The foot of a travelling gantry is a steel plate 40 mm thick, and its outer end projects 150 mm beyond the frame above it. A position read head hangs under that end, only 1 mm above its scale tape. The free end therefore has to stay straight across its width and must not ring when the spindle cuts. Add something on top to stiffen it.

Measure Y from the machine's middle and height from the plate's top. The plate runs from Y 1680 to Y 2436, and the head sits at Y 2092. Fixed guard parts start at Y 2530. A cable crosses 305 mm above the plate at Y 2160. The read head weighs 0.25 kg; the disturbance is vibration, not weight. Eight a year.

Height stiffens an edge far more cheaply than thickness, so I stand a single plate across the free end and weld it down. It is 12 mm S355, laser-cut, and painted with the frame.

The rib is 260 mm high. Its own stiffness is 12 × 260³/12 = 17.6 × 10⁶ mm⁴. The last 150 mm of the foot plate alone has 150 × 40³/12 = 0.8 × 10⁶ mm⁴, so at the read head the end becomes over twenty times stiffer across its width.

It is welded from Y 1800 to Y 2350, with the read head at Y 2092 near the middle of that length. The inner edge slopes, since height is worth little at the end of the weld. The outer side leans out to Y 2450, which still leaves 80 mm to the guard parts. The top stays about 45 mm below the cable.

The part in FreeCAD (millimetres):

```python
"""Saddle rib, drawn flat: x is the machine's Y, y the height above the floor. The foot plate's top is at y = 440."""

import FreeCAD as App
import Part
from FreeCAD import Vector

BED_TOP = 330
X_BLOCK = (140, 70, 184)
THIN = 12
SOLE_Z = BED_TOP + X_BLOCK[1]
SOLE_T = 40
FRAME_LOW = SOLE_Z + SOLE_T

points = [(1800, FRAME_LOW), (2350, FRAME_LOW), (2450, 540), (2450, 670), (2400, 700), (2050, 700)]
outline = Part.makePolygon([Vector(x, y, -THIN / 2) for x, y in points + points[:1]])
rib = Part.Face(outline).extrude(Vector(0, 0, THIN))

result = rib
Part.show(result)
```
